A pipe rack stands on a robot cart's deck on four of these, 2,000 a year. Each is held by an M10 screw in the top of a 28.6 mm square steel post, which stands 1 mm above a plastic deck that must not be loaded. From the post's middle, the rack's 28.6 mm pipe runs crosswise 45 mm farther toward the cart's end, and it is held down by a saddle clip 31 mm nearer the cart's centreline, with M6 screws 27 mm either side of the pipe's axis. The four corners are mirror images of each other. With full boxes and somebody pushing against the rack, one foot carries 540 N.

Post and pipe saddle are offset both ways, so the foot is a flat arm that reaches from one to the other. Flat matters twice. The plate stays 1 mm clear of the plastic deck, and turned over it fits the mirrored corners, so one part serves all four.

It is laser-cut from 6.35 mm mild steel and powder-coated. The thickness gives the saddle's two M6 threads enough metal without nuts, which would have no room below. An 11 mm hole takes the M10 screw.

The load bends the plate at the post's edge, 31 mm from the pipe's axis: 540 × 0.031 = 17 N m. About 55 mm of width is left there beside the nearer M6 thread, which gives 370 mm³ and 45 MPa. Toward the saddle the arm narrows to 32 mm. The corners have a 6 mm radius.

The part in build123d (millimetres):

```python
"""Rack foot."""

from build123d import *

SIDES = (1, -1)
T_THICK = 6.35
CLEAR = {3: 3.4, 4: 4.5, 5: 5.5, 6: 6.6, 8: 9, 10: 11}
POST_X = 205
POST_Y = 310
SADDLE_SCREW = 27
BEARER_Y, SADDLE_X = 355, 174


def outline(points, radius=0):
    """A closed outline with rounded corners."""
    with BuildSketch() as shape:
        with BuildLine():
            Polyline(*points, close=True)
        make_face()
        if radius:
            fillet(shape.vertices(), radius)
    return shape.sketch


def slab(plane, sketch, start, end, mode=Mode.ADD):
    """Extrudes a sketch between two offsets of a plane."""
    extrude(plane.offset(start) * sketch, end - start, dir=plane.z_dir, mode=mode)


def discs(spots, d):
    with BuildSketch() as circles:
        with Locations(*spots):
            Circle(d / 2)
    return circles.sketch


def drill(plane, spots, d, start, end):
    slab(plane, discs(spots, d), start, end, Mode.SUBTRACT)


CENTRE = [(0, 0)]

x, y = SADDLE_X - POST_X, BEARER_Y - POST_Y
with BuildPart() as part:
    slab(Plane.XY, outline([(-15, -13), (15, -13), (15, 15), (x + 16, y + 40), (x - 16, y + 40), (x - 16, 8)], 6), -T_THICK / 2, T_THICK / 2)
    drill(Plane.XY, CENTRE, CLEAR[10], -T_THICK, T_THICK)
    drill(Plane.XY, [(x, y + s * SADDLE_SCREW) for s in SIDES], 6, -T_THICK, T_THICK)

result = part.part
```
